Close the motor side of a bearing block and clamp the outer rings of its two ball bearings, so that they cannot creep under 1,900 N of thrust toward the motor.

All distances count from the block's face, on the shaft's axis. The bore is 28 mm, and the outer ring lies 4 mm inside it. A matched bearing pair may be up to 0.5 mm short, and the rings must still be clamped. Four M3 threads lie on a 25 mm square. The block's top edge is 20 mm above the axis.

A shaft seal, 24 outside and 4 wide, must sit here and run on a 16 mm sleeve. A lock nut, 19 across flats, turns with the shaft from 4 mm outside the face outward and is tightened with a spanner. A sheet guard stands 5 mm off the face. Four hundred a year, for indoor use.

Clamping must happen on the bearing ring and never on the block's face. The spigot is therefore 4.8 mm long for a 4 mm depth, which leaves the flange 0.8 mm off the block. With a pair 0.5 mm short, 0.3 mm of gap remains before machining errors.

The part is round, so it is turned from free-cutting steel bar. The spigot is 27.96 mm in the 28 mm bore. A 24 mm recess, 5 deep, takes the seal, and a 22 mm opening behind it leaves a lip for the seal to stop against.

The flange is 3.2 mm thick, and its outer face ends 4 mm from the block, 1 mm short of the guard. Four flats, 36 mm across, keep the 44 mm disc below the block's top edge. Countersunk screws leave the face flat for the spanner. At full thrust each M3 carries 475 N, or about 95 MPa.

The part in OpenSCAD (millimetres):

```openscad
// Bearing cover. The origin lies on the shaft's axis, in the cover's outer face; z points into the block, whose face lies at z = 4.

$fn = 96;

EDGE = 0.4;  // broken edges
LEAD_IN = 0.5;  // at bores and spigots
CLEAR = 3.4;  // M3
PAIR_D = 28;
LIP_D = 22;
SEAL_D = 24;
COVER_D = 44;
COVER_FLATS = 36;
COVER_L = 8;
COVER_SPIGOT = 4;
// the spigot clamps the outer rings; a matched pair 0.5 short, and 0.05 on seat and spigot, still leave a gap of 0.2
COVER_GAP = 0.8;
COVER_FIT = 0.04;
COVER_HOLES = 25;
COVER_SEAL_DEPTH = 5;
COUNTERSINK = 6.8;

COVER_FLANGE = COVER_L - COVER_SPIGOT - COVER_GAP;
spigot = (PAIR_D - COVER_FIT) / 2;
eps = 0.01;

module body() {
    rotate_extrude()
        polygon([
            [SEAL_D / 2 + LEAD_IN, 0],
            [COVER_D / 2 - EDGE, 0],
            [COVER_D / 2, EDGE],
            [COVER_D / 2, COVER_FLANGE],
            [spigot, COVER_FLANGE],
            [spigot, COVER_L - LEAD_IN],
            [spigot - LEAD_IN, COVER_L],
            [LIP_D / 2, COVER_L],
            [LIP_D / 2, COVER_SEAL_DEPTH],
            [SEAL_D / 2, COVER_SEAL_DEPTH],
            [SEAL_D / 2, LEAD_IN]
        ]);
}

// A 90 degree countersink in the outer face, with its through hole
module countersunk_hole() {
    rotate_extrude()
        polygon([
            [0, -eps],
            [COUNTERSINK / 2 + eps, -eps],
            [CLEAR / 2, (COUNTERSINK - CLEAR) / 2],
            [CLEAR / 2, COVER_L + eps],
            [0, COVER_L + eps]
        ]);
}

difference() {
    intersection() {
        body();
        translate([-COVER_FLATS / 2, -COVER_FLATS / 2, -eps])
            cube([COVER_FLATS, COVER_FLATS, COVER_L + 2 * eps]);
    }
    for (x = [-1, 1], y = [-1, 1])
        translate([x * COVER_HOLES / 2, y * COVER_HOLES / 2, 0])
            countersunk_hole();
}
```
